- Forms the rod end of a hydraulic cylinder: it joins the barrel, holds the screwed-in gland and takes the oil port.
- All heights are from the seam with the barrel.
- Barrel: 125 mm outside, 100 mm bore, with a spigot 105.96 mm across that stands 8 mm into the housing.
- Gland: its flange, 140 mm across, bears at 152 mm. Below that come an M112 x 2 thread, a sealing land of 104.9 mm from 104 mm up, and a 90 mm nose from 65 to 104 mm.
- Port: a round boss of 38 mm, welded on at 92 mm.
- The piston, with seals for the 100 mm bore, goes in through the housing.
- 350 bar; the gland is then pushed outward with 220 kN.
- Output: 200 a year.

Everything here is round and must share one axis, so the housing is turned from S355 tube, which also welds well to the barrel. It is 152 mm long.

A 106 mm socket takes the barrel's spigot and centres the two for welding; a bevel outside forms half of a V groove. Over the socket the wall is thinnest, and sees about 220 MPa at 350 bar. Higher up, the outside grows from 125 to 140 mm to make room for the thread. About 20 mm of engaged thread bear the 220 kN at roughly 60 MPa in shear.

The bores step down from thread to 105 mm seat to 102 mm, so the piston's seals are hardly squeezed until they reach the barrel. The port's 15 mm oil way opens opposite the gland's nose, where a 7.5 mm gap lets oil run round. A shallow flat-bottomed seat locates the port boss. After welding, the gland's seat is ground true to the barrel, because the heat will have moved it.

The model, in FreeCAD:

```python
"""Gland housing."""

import math
import FreeCAD as App
import Part
from FreeCAD import Vector

LEAD_IN = 1
BARREL_D = 125
NECK_S, NECK_D, NECK_L, NECK_TAIL = 646, 140, 100, 60  # the collar of the gland housing, and its length from there down to the seam
HOUSING_S = NECK_S - NECK_TAIL
BARREL_SPIGOT = (106, 8)
TAIL_BORE = 102
SEAM_BAND, SEAM_SKIM = 15, 0.3  # barrel and housing are skimmed clean on each side of their seam
WELD_LAND, WELD_FLARE = 1.5, 25  # both ends of the barrel: a V groove down to a land on the spigot, which backs the root
GLAND_SEAT_D, GLAND_THREAD, GLAND_THREAD_L, THREAD_RELIEF = 105, (112, 2), 26, 4
GLAND_FLANGE_T = 8
HOUSING_L = NECK_TAIL + NECK_L - GLAND_FLANGE_T
PORT_D = 38
PORT_SINK = 3.5
PORT_WAY_D = 15
GLAND_PORT_S = 678


def section(points):
    """The half section (radius, z) of a round piece, ready to revolve about Z."""
    corners = [Vector(r, 0, z) for r, z in points]
    return Part.Face(Part.makePolygon(corners + corners[:1]))


def weld_bevel(spigot_d):
    """One side of a V groove in the barrel's wall: the radius of its root, and its width at the outside."""
    root = spigot_d / 2 + WELD_LAND
    return root, round((BARREL_D / 2 - root) * math.tan(math.radians(WELD_FLARE)), 1)


NECK_ROOT, NECK_BEVEL = weld_bevel(BARREL_SPIGOT[0])


def cut_port_seat(body, diameter, z):
    clear = 1  # the cutters start outside the round surface
    start, inward = Vector(diameter / 2 + clear, 0, z), Vector(-1, 0, 0)
    seat = Part.makeCylinder((PORT_D + 0.5) / 2, PORT_SINK + clear, start, inward)
    way = Part.makeCylinder(PORT_WAY_D / 2, diameter / 4 + clear, start, inward)
    return body.cut(seat).cut(way)


SEAL_LEAD_IN = (1.5, 4)  # radial, axial
SEAM_SIDE = [(NECK_ROOT, 0), (BARREL_D / 2 - SEAM_SKIM, NECK_BEVEL), (BARREL_D / 2 - SEAM_SKIM, SEAM_BAND), (BARREL_D / 2, SEAM_BAND + SEAM_SKIM)]
GLAND_SHOULDER, NECK_SOCKET = HOUSING_L - GLAND_THREAD_L - 3, BARREL_SPIGOT[1] + 0.5
NECK_RELIEF = (GLAND_SHOULDER, THREAD_RELIEF, GLAND_THREAD[0] + 1)  # start, width, diameter
NECK_SECTION = [(BARREL_SPIGOT[0] / 2 + 0.5, 0), *SEAM_SIDE, (BARREL_D / 2, NECK_TAIL - 3), (NECK_D / 2, NECK_TAIL + 2),
                (NECK_D / 2, HOUSING_L - LEAD_IN), (NECK_D / 2 - LEAD_IN, HOUSING_L),
                (GLAND_THREAD[0] / 2 + LEAD_IN, HOUSING_L), (GLAND_THREAD[0] / 2, HOUSING_L - LEAD_IN),
                (GLAND_THREAD[0] / 2, NECK_RELIEF[0] + NECK_RELIEF[1]), (NECK_RELIEF[2] / 2, NECK_RELIEF[0] + NECK_RELIEF[1]),
                (NECK_RELIEF[2] / 2, NECK_RELIEF[0]),
                (GLAND_SEAT_D / 2 + LEAD_IN, GLAND_SHOULDER), (GLAND_SEAT_D / 2, GLAND_SHOULDER - 3), (GLAND_SEAT_D / 2, NECK_TAIL + SEAL_LEAD_IN[1]),
                (TAIL_BORE / 2, NECK_TAIL), (TAIL_BORE / 2, NECK_SOCKET), (BARREL_SPIGOT[0] / 2, NECK_SOCKET), (BARREL_SPIGOT[0] / 2, 0.5)]

housing = section(NECK_SECTION).revolve(Vector(0, 0, 0), Vector(0, 0, 1), 360)
housing = cut_port_seat(housing, NECK_D, GLAND_PORT_S - HOUSING_S)

result = housing
Part.show(result)
```
